A gearmotor drives a conveyor spindle at equal speed through a toothed belt, 5 mm pitch, 380 mm long and 15 wide, on shafts 115 mm apart; a roller takes up the slack. The same pulley goes on both shafts, 4,000 a year. Each shaft is 12 mm h6 with a 4 x 4 x 22 key that stands 1.5 mm proud. Measured from the mounting plate's face, the key runs from 9.5 to 31.5 mm, the shaft ends at 33.5, the belt's middle is at 13.5 and the guard's end wall at 40.5; the guard allows a radius of 27. Two sheet flanges, 1 mm thick with a 34.1 mm bore and 49 outside, must stay on for good and keep the belt in place. The torque is 1.5 N m, 3 at peak, in dry indoor air.

I choose 28 teeth: two shafts at 115 mm and 28 teeth use 230 + 140 = 370 mm, leaving 10 mm of belt for the roller. Thirty teeth would leave none. The belt pull at 1.5 N m is 1.5 / 0.0223 = 67 N.

Toothed 6061 bar is sold in this pitch, so the teeth need no cutting. The blank is sawn and turned, leaving 17 mm of teeth for the 15 mm belt. Seats of 34 mm at both ends take the flanges. A ring punch then spreads each seat's edge over its flange, so no screws are needed.

A 28 mm hub lengthens the pulley so that it covers the key, and an M5 set screw in it presses on the key. The bore is 12 H7 with a keyway 1.8 mm deep. At 3 N m the key carries 500 N on about 27 mm², or 19 MPa.

The model, in CadQuery:

```python
"""Timing pulley. A ring punch sinks a notch beside each seat and spreads its edge over the flange.

z = 0 is the outer face of the flange nearer the mounting plate, 4 mm from the plate's face; +z points to the guard's end wall.
"""

from math import pi
import cadquery as cq

SIDES = (-1, 1)
EDGE = 0.5
SHAFT_D = 12
KEY_W = 4
KEY_HUB = 1.8
TIMING_PITCH = 5
TIMING_TEETH = 28
TIMING_UNDER = 0.57
TIMING_GROOVE = 2.1
TIMING_GROOVE_R = 1.6
PULLEY_R = TIMING_PITCH * TIMING_TEETH / (2 * pi)
PULLEY_FACE = 17
PULLEY_L = 28
PULLEY_HUB = 28
SET_SCREW_AT = 23.5
FLANGE_T = 1
FLANGE_SEAT = 34
STAKE_H = 0.8


def turned(profile):
    """Revolves (radius, z) points about z."""
    return cq.Workplane("XZ").polyline(profile).close().revolve(360, (0, 0), (0, 1))


def pulley_section():
    outside = PULLEY_R - TIMING_UNDER
    grooves = (
        cq.Workplane("XY", origin=(0, 0, FLANGE_T))
        .polarArray(outside - TIMING_GROOVE + TIMING_GROOVE_R, 0, 360, TIMING_TEETH)
        .circle(TIMING_GROOVE_R)
        .extrude(PULLEY_FACE)
    )
    return (
        cq.Workplane("XY", origin=(0, 0, FLANGE_T))
        .circle(outside)
        .extrude(PULLEY_FACE)
        .cut(grooves)
        .edges("|Z")
        .fillet(0.4)
    )


def pulley_blank():
    """A 5M pulley before its flanges are staked on; bore 12 H7 with a DIN 6885 keyway."""
    seat, hub, top = FLANGE_SEAT / 2, PULLEY_HUB / 2, PULLEY_FACE + 2 * FLANGE_T + STAKE_H
    keyway = (
        cq.Workplane("XY", origin=(0, 0, -STAKE_H))
        .box(SHAFT_D / 2 + KEY_HUB, KEY_W, PULLEY_L + STAKE_H, centered=(False, True, False))
    )
    set_screw = cq.Workplane("YZ", origin=(0, 0, SET_SCREW_AT)).circle(5 / 2).extrude(hub)
    return (
        turned([(0, -STAKE_H), (seat, -STAKE_H), (seat, top), (hub, top), (hub, PULLEY_L - EDGE), (hub - EDGE, PULLEY_L), (0, PULLEY_L)])
        .union(pulley_section())
        .faces(">Z")
        .workplane(origin=(0, 0, PULLEY_L))
        .hole(SHAFT_D)
        .faces("<Z or >Z")
        .edges(cq.selectors.RadiusNthSelector(0))
        .chamfer(EDGE)
        .cut(keyway)
        .cut(set_screw)
    )


seat = FLANGE_SEAT / 2
bead = [(seat, 0), (seat + 0.5, 0), (seat + 0.5, 0.3), (seat, STAKE_H)]
notch = [(seat - 0.3, STAKE_H), (seat - 0.8, STAKE_H - 0.6), (seat - 1.3, STAKE_H)]
piece = pulley_blank()
for s, face in zip(SIDES, (0, PULLEY_FACE + 2 * FLANGE_T)):
    piece = piece.union(turned([(r, face + s * z) for r, z in bead]))
    piece = piece.cut(turned([(r, face + s * z) for r, z in notch]))

result = piece
```
